A solid pin has to be held in a leak sensing cable's receptacle and joined to its wire; this body does both, 80,000 times a year, at about 1 mA and where damp can reach. The pin has a shank 1.75 mm across and 9 mm long behind a 2.5 mm collar, and the collar's rear face belongs 7.7 mm ahead of the housing's latching shoulder, with 0.2 mm of play allowed. From that same shoulder the cavity is 3.4 mm across forward to the bore's floor at 7.7 mm, and backward a 2.68 mm guide for 5.4 mm, then a 45° cone to 3.4 mm, open at 12.2 mm; insertion is from the rear at any roll, removal by a thin tube from the front, and the wire is, in two of the receptacle's four contacts, a 0.6 mm core, which may be folded double, and in the other two a coated sensing lead 1 mm across, each in a 1.4 mm sleeve.

The body must spring as well as crimp, so I stamp it from 0.25 mm phosphor bronze strip and fold it with 0.5 mm inside bends, two thicknesses.

- **Tube:** 2.3 mm square outside and 1.8 mm inside, a close fit on the shank. Its rounded corners measure 2.63 mm across and run in the 2.68 mm guide. The front edge meets the pin's collar for two laser spots.
- **Lances:** two, 5.7 mm long and leaning out 5°. They fold through the guide, then open in front of its shoulder and catch by at least 0.3 mm at any roll.
- **Ears:** the channel behind the tube rises to square corners 3.25 mm across, which stop on the cone.
- **Crimps:** a 2.2 mm barrel for the doubled core or the 1 mm sensing lead, and a 1.6 mm grip for the sleeve, both left open so the wire is laid in.

At 19.3 mm long it ends inside the cavity. Gold plating follows welding, so the joint is covered too.

CAD program (OpenSCAD, mm):

```openscad
/*
Pin contact body. The tube, split along its top, and the channel behind it, whose wings stand open for the wire to be laid in.

z = 0 is the tube's front edge, at the rear face of the pin's collar, 7.7 mm ahead of the housing's latching shoulder; the wire's end lies toward -z.
*/

$fn = 96;
eps = 0.01;

STRIP = 0.25;
BEND_R = 0.5;
BOX = 2.3;
SEAM = 0.1;
SLIT = 0.2;
FLAT = BOX - 2 * (BEND_R + STRIP);
BAND = 1.3;
ROOT = 0.5;
LANCE_L = 5.7;
LANCE_W = 0.6;
LANCE_ANGLE = 5;
GUIDE_L = 5.6;
LANCE_END = -BAND - ROOT - LANCE_L;
TUBE_END = LANCE_END - SLIT - GUIDE_L;
// [length, height] of each step, from the tube backwards
CHANNEL = [[0.3, 1.3], [0.8, BOX], [0.5, 0.9], [2.2, 1.5], [0.6, 0.9], [1.6, 2.1]];

function polar(r, degrees) = r * [cos(degrees), sin(degrees)];

// Front end of the channel's step i.
function channel_z(i) = i == 0 ? TUBE_END : channel_z(i - 1) - CHANNEL[i - 1][0];

// A spring strip from each side wall of a contact's tube, bent outwards below its root.
module side_strips(width) {
    setback = (BEND_R + STRIP / 2) * tan(LANCE_ANGLE / 2);
    bend = [BOX / 2 + BEND_R, -BAND - ROOT + setback];
    tip = polar(LANCE_L - setback, LANCE_ANGLE - 90);
    steps = 4;

    for (side = [0, 1])
        mirror([side, 0, 0])
            translate([0, FLAT / 2, 0])
                rotate([90, 0, 0])
                    linear_extrude(width)
                        polygon(concat(
                            [[BOX / 2 - STRIP, -BAND + eps]],
                            [for (i = [0:steps]) bend - polar(BEND_R + STRIP, LANCE_ANGLE * i / steps)],
                            [for (r = [BEND_R + STRIP, BEND_R]) bend - polar(r, LANCE_ANGLE) + tip],
                            [for (i = [steps:-1:0]) bend - polar(BEND_R, LANCE_ANGLE * i / steps)],
                            [[BOX / 2, -BAND + eps]]
                        ));
}

// Opens the tube down to a slit below such strips, which leaves a channel under them.
module cutaway(width, z0, z1) {
    translate([-BOX / 2 - eps, FLAT / 2 - width - SLIT, z0])
        cube([BOX + 2 * eps, BOX, z1 - z0]);
}

// The bent strip in section, closed, with side walls that are straight over the given height.
module section(height) {
    difference() {
        offset(r = BEND_R + STRIP)
            translate([-FLAT / 2, -FLAT / 2]) square([FLAT, height]);
        offset(r = BEND_R)
            translate([-FLAT / 2, -FLAT / 2]) square([FLAT, height]);
    }
}

module tube() {
    difference() {
        translate([0, 0, TUBE_END])
            linear_extrude(-TUBE_END)
                section(FLAT);
        // seam
        translate([-SEAM / 2, BOX / 2 - 0.5, TUBE_END - eps])
            cube([SEAM, 1, -TUBE_END + 2 * eps]);
        cutaway(LANCE_W, LANCE_END - SLIT, -BAND);
    }
}

// The open channel, its wings cut to the height of each step.
module channel() {
    n = len(CHANNEL);
    end = channel_z(n);

    intersection() {
        translate([0, 0, end - 1])
            linear_extrude(TUBE_END - end + 2)
                section(BOX);
        // side view, drawn as [z, y]
        rotate([0, -90, 0])
            linear_extrude(2 * BOX, center = true)
                polygon(concat(
                    [[TUBE_END + eps, -BOX], [TUBE_END + eps, CHANNEL[0][1] - BOX / 2]],
                    [for (i = [0:n - 1], j = [0, 1]) [channel_z(i + j), CHANNEL[i][1] - BOX / 2]],
                    [[end, -BOX]]
                ));
    }
}

union() {
    tube();
    side_strips(LANCE_W);
    channel();
}
```
